Fill the after half of an underwater vehicle's top with buoyancy. Origin: the lifting axis at the top of the frame, x aft, z up.

The space runs from x = 0, where the forward half begins, to 1,050, and between skins at y = ±780. The roof is at z = 420. Keep clear:

- a 300 mm radius round the lifting axis, for drawing the lifting pins sideways;
- the stern thruster's duct, 426 mm across and 180 long, tilted 25° fore and aft, centre at x = 1,102, z = 228;
- its foot and the stand on it, 200 mm wide and 192 high, from x = 816 aft.

M16 rods at x = 540, y = ±560 hold the whole buoyancy down against 3.4 kN each. Their 90 mm washers and nuts must stay under the roof.

It goes to 3,000 m. Lift per kilogram matters most. We build six vehicles a year.

At this depth only syntactic foam will do. At 400 kg/m³ it lifts 625 kg per cubic metre.

I split the height into two equal layers of 210 mm, bonded together. Each is 1,050 × 1,560 mm, weighs about 117 kg and lifts about 180. Both layers have the same shape, so one routing program serves. The price is two recesses in the lower one and a slot in the upper one that nothing uses, about 1.4 kg of lift.

The cuts follow the neighbours. Half a well of 320 mm radius surrounds the lifting axis. A well of 250 mm radius at x = 1,090 clears the thruster, with 37 mm at its sides. A slot 224 mm wide lets in its foot.

The rods pass through 30 mm holes. Recesses 94 mm wide and 40 deep sink washers and nuts below the roof. A washer presses the foam with 3,400 / 5,650 = 0.6 MPa.

A router cuts the outline half from each side, so its cutter needs only about 105 mm of reach.

CAD program (build123d, mm):

```python
"""Aft float, one layer. The lifting axis is at x = 1310, and z = 0 is the layer's underside."""

import cmath
import itertools
import math
from collections import namedtuple
from build123d import *

def pm(value):
    return -value, value


Z = Vector(0, 0, 1)
CUT = Mode.SUBTRACT
BELOW = (Align.CENTER, Align.CENTER, Align.MAX)
Round = namedtuple("Round", "a b r")  # an outline wraps this circle
half_width = 800
rail_w = 80
skin_t = 20
upper_z1 = 1530
roof_z = 1950
skin_y = half_width - skin_t
lift_x = 1310
post_reach = 540
post_x = (lift_x - post_reach, lift_x + post_reach)
stern_beam_x = 2160
well_r = 250
stern_well_x = 2400
stand_foot_l = 200
tie_y = 560
crown_x = (290, 2360)
lift_well_r = 320
foam_h = (roof_z - upper_z1) / 2
foam_gap = 6
tie_seat = 40
tie_washer = (17, 90, 6)


def outline(nodes, spot, normal):
    """A face through corners (a, b), rounded corners (a, b, r) and circles Round(a, b, r)."""
    centres = [complex(n[0], n[1]) for n in nodes]
    if sum((p.conjugate() * q).imag for p, q in zip(centres, centres[1:] + centres[:1])) < 0:
        nodes, centres = nodes[::-1], centres[::-1]
    radii = [n.r if isinstance(n, Round) else 0 for n in nodes]
    runs = []
    for p, q, r, s in zip(centres, centres[1:] + centres[:1], radii, radii[1:] + radii[:1]):
        way = (q - p) / abs(q - p) * cmath.exp(1j * math.asin((r - s) / abs(q - p)))
        runs.append((p - 1j * way * r, q - 1j * way * s, way))
    turns = []
    for node, centre, (_, start, before), (end, _, after) in zip(nodes, centres, runs[-1:] + runs[:-1], runs):
        angle = cmath.phase(after / before)
        if isinstance(node, Round):
            angle %= 2 * math.pi
        elif len(node) == 3:
            back = node[2] * math.tan(abs(angle) / 2)
            start, end = centre - before * back, centre + after * back
            centre = start + 1j * before * math.copysign(node[2], angle)
        turns.append([Vector(spot(p.real, p.imag)) for p in (start, centre + (start - centre) * cmath.exp(0.5j * angle), end)])
    edges = []
    for (start, middle, end), following in zip(turns, turns[1:] + turns[:1]):
        if (end - start).length > 1e-6:
            edges.append(Edge.make_three_point_arc(start, middle, end))
        if (following[0] - end).length > 1e-6:
            edges.append(Edge.make_line(end, following[0]))
    face = Face(Wire(edges))
    return face if face.normal_at().dot(normal) > 0 else -face


def plan(nodes, z=0):
    return outline(nodes, lambda a, b: (a, b, z), Z)


def rounded(corners, r):
    return [(a, b, r) for a, b in corners] if r else list(corners)


def oblong(a0, a1, b0, b1, r=0):
    return rounded([(a0, b0), (a1, b0), (a1, b1), (a0, b1)], r)


def grid(xs, ys, zs):
    return list(itertools.product(*(v if isinstance(v, (tuple, list, range)) else [v] for v in (xs, ys, zs))))


def at_z(points, z):
    return [(p[0], p[1], z) for p in points]


def facing(point, out):
    return Plane(point, z_dir=out).location


def drill(points, out, d, depth):
    """Flat-bottomed holes into a face looking toward out."""
    with Locations(*[facing(p, out) for p in points]):
        Cylinder(d / 2, depth, align=BELOW, mode=CUT)


def float_block(x0, x1, tie_x, wells):
    with BuildPart() as block:
        extrude(plan(oblong(x0, x1, *pm(skin_y))), foam_h)
        drill([(lift_x, 0, foam_h)], Z, 2 * lift_well_r, foam_h)
        drill(at_z(wells, foam_h), Z, 2 * well_r, foam_h)
        drill(grid(tie_x, pm(tie_y), foam_h), Z, 30, foam_h)
        drill(grid(tie_x, pm(tie_y), foam_h), Z, tie_washer[1] + 4, tie_seat)
    return block.part


with BuildPart() as block:
    add(float_block(lift_x, crown_x[1], post_x[1], [(stern_well_x, 0)]))
    extrude(plan(oblong(stern_beam_x - rail_w / 2, stern_well_x, *pm(stand_foot_l / 2 + 2 * foam_gap), 15)), foam_h, mode=CUT)  # for the stand

result = block.part
```
